This skin covers the right half of a small aircraft's cabin between nose and tail; four are needed a year, for outdoor use. Its outside follows the corners (x, z) = (0, 1385), (210, 1385), (319, 1350), (402, 465) and on toward (280, 385), meeting the belly at x = 302. It runs from the tail joint at y = -320 to a nose joint that crosses the roof at y = 255 and leans 20 degrees, foot forward. Nose and tail are painted ABS with edges rounded to 20 mm. Metal flanges behind both ends take the bond; only the bilge has its front one further back, at y = 510 to 550. A 2.3 mm metal frame, on which the door shuts, is bonded behind the door opening, and a bowl with a 2 mm ABS floor is bonded on the roof, across the middle seam. It must leave open a given door outline with 2 mm all round, two 30 mm posts at x = 165, y = -37 and 217, a cable port of 220 x 50 at y = -180, and a skid bracket at x = 304 to 344, y = 362 to 502 below z = 465. Downwash presses with up to 630 Pa.

All the bends are straight and parallel, so the panel can be one flat sheet with three folds and needs no forming tool. I use 3 mm ABS, as nose and tail do: the skins then expand alike, the paint matches, and a bend made hot over a form gets the same 20 mm outside radius.

The blank is cut first, with the openings for posts, cables and bracket in it. The door opening and the hinge holes are cut to a template after the bends, because the opening's long edges lie only 11 to 12 mm from the bends at chine and shoulder, and would go wavy in the heat. Seams to nose, tail and the other half are 1.5 mm wide, the one to the belly is 1.8 mm along the slope, and all are sealed after bonding. Post holes are 32 mm, 1 mm clear all round. The slot for the bracket is cut in the bilge, below the chine.

The door opening takes most of the side wall away, so the panel is limp until the door's frame is bonded behind the opening and the panel to its flanges. The roof's inner edge has no flange: against the downwash it needs the bowl's floor, which ties it to the other half. Four 4.5 mm holes along the raked front edge let the door's hinge screws through to the metal behind, so that the plastic only gets clamped and doesn't carry the door.

CAD program (CadQuery, mm):

```python
"""Right side panel. Half the roof, shoulder, side and bilge, bent hot from one sheet."""

from math import cos, radians, sin
import cadquery as cq

CLEAR = {3: 3.4, 4: 4.5, 5: 5.5, 6: 6.6, 8: 9, 10: 11}
HUB_Y = 90
POST_X = 165
POST_Y = 127
POST_D = 30
BELLY, CHINE, SHOULDER, ROOF = (280, 385), (402, 465), (319, 1350), (210, 1385)
SECTION = [BELLY, CHINE, SHOULDER, ROOF]
SKIN = 3
EDGE_R = 20
SKIN_GAP = 1.5
BELLY_SEAM = 302
TAIL_JOINT = -320
NOSE_JOINT = 255
NOSE_RAKE = 20
CROSS_Y = 452
BRACKET_X = 304
BRACKET_T = 40
BRACKET_HALF = 50
BRACKET_GUSSET = 90
ROOF_PORT = (0, -180, 220, 50)
DOOR = [(-282, 25), (400, 25), (495, 160), (238, 862), (-282, 862)]
DOOR_R = 14
DOOR_GAP = 2
HINGE_AT = (0.17, 0.72)
HINGE_SCREWS = (42, 36)

NOSE_PLANE = cq.Plane((0, NOSE_JOINT, ROOF[1]), (1, 0, 0), (0, cos(radians(NOSE_RAKE)), sin(radians(NOSE_RAKE))))
# The outside of the side wall: x along the cabin, y up from the chine, z out.
SIDE_PLANE = cq.Plane((CHINE[0], 0, CHINE[1]), (0, 1, 0), (SHOULDER[1] - CHINE[1], 0, CHINE[0] - SHOULDER[0]))


def waist():
    """The outside of the cabin, from the tail to beyond the nose joint."""
    length = 1200
    return (
        cq.Workplane("XZ", origin=(0, TAIL_JOINT + SKIN_GAP + length, 0))
        .polyline(SECTION + [(-x, z) for x, z in reversed(SECTION)])
        .close()
        .extrude(length)
        .edges("|Y")
        .fillet(EDGE_R)
        .faces("not |Y")
        .vals()
    )


def hinge_screws():
    """The cabin's hinge screws, along the door's front edge in the side wall."""
    low, high = cq.Vector(*DOOR[2]), cq.Vector(*DOOR[3])
    way = (high - low).normalized()
    out = cq.Vector(way.y, -way.x)
    places = [
        low + (high - low) * share + out * (DOOR_GAP / 2 + HINGE_SCREWS[0] / 2) + way * y
        for share in HINGE_AT
        for y in (-HINGE_SCREWS[1] / 2, HINGE_SCREWS[1] / 2)
    ]
    return [(v.x, v.y) for v in places]


middle = cq.Workplane(origin=(SKIN_GAP / 2 - 500, 0, 0)).box(1000, 2000, 2000, centered=(True, True, False))
belly = cq.Workplane().box(2 * BELLY_SEAM + SKIN_GAP, 2000, CHINE[1], centered=(True, True, False))
bracket = cq.Workplane(origin=(BRACKET_X, CROSS_Y - BRACKET_GUSSET - 2, 0)).box(
    2 * BRACKET_T + 8, BRACKET_GUSSET + BRACKET_HALF + 4, CHINE[1], centered=(True, False, False)
)
nose = cq.Workplane(NOSE_PLANE).workplane(offset=-SKIN_GAP).rect(2000, 4000).extrude(1000)

# The door opening, its corners rounded to DOOR_R + DOOR_GAP
door = (
    cq.Workplane(SIDE_PLANE)
    .workplane(offset=-10)
    .polyline(DOOR)
    .close()
    .offset2D(-DOOR_R)
    .offset2D(DOOR_R + DOOR_GAP)
    .extrude(20)
)
screws = (
    cq.Workplane(SIDE_PLANE)
    .workplane(offset=-5)
    .pushPoints(hinge_screws())
    .circle(CLEAR[4] / 2)
    .extrude(10)
)

# For the four posts and the loom
posts = (
    cq.Workplane(origin=(0, HUB_Y, ROOF[1] - 10))
    .rarray(2 * POST_X, 2 * POST_Y, 2, 2)
    .circle((POST_D + 2) / 2)
    .extrude(20)
)
port = cq.Workplane(origin=(*ROOF_PORT[:2], ROOF[1])).box(*ROOF_PORT[2:], 20).edges("|Z").fillet(20)

cutters = middle.union(belly).union(bracket).union(nose).union(door).union(screws).union(posts).union(port)

# Each flat and bend of the sheet, trimmed on the outside and thickened inwards
outside = [face for side in waist() for face in side.cut(cutters.val()).Faces()]
sheet = [cq.Solid.makeSolid(face.thicken(-SKIN).Shells()[0]) for face in outside]

result = cq.Workplane(obj=sheet[0].fuse(*sheet[1:]).clean())
```
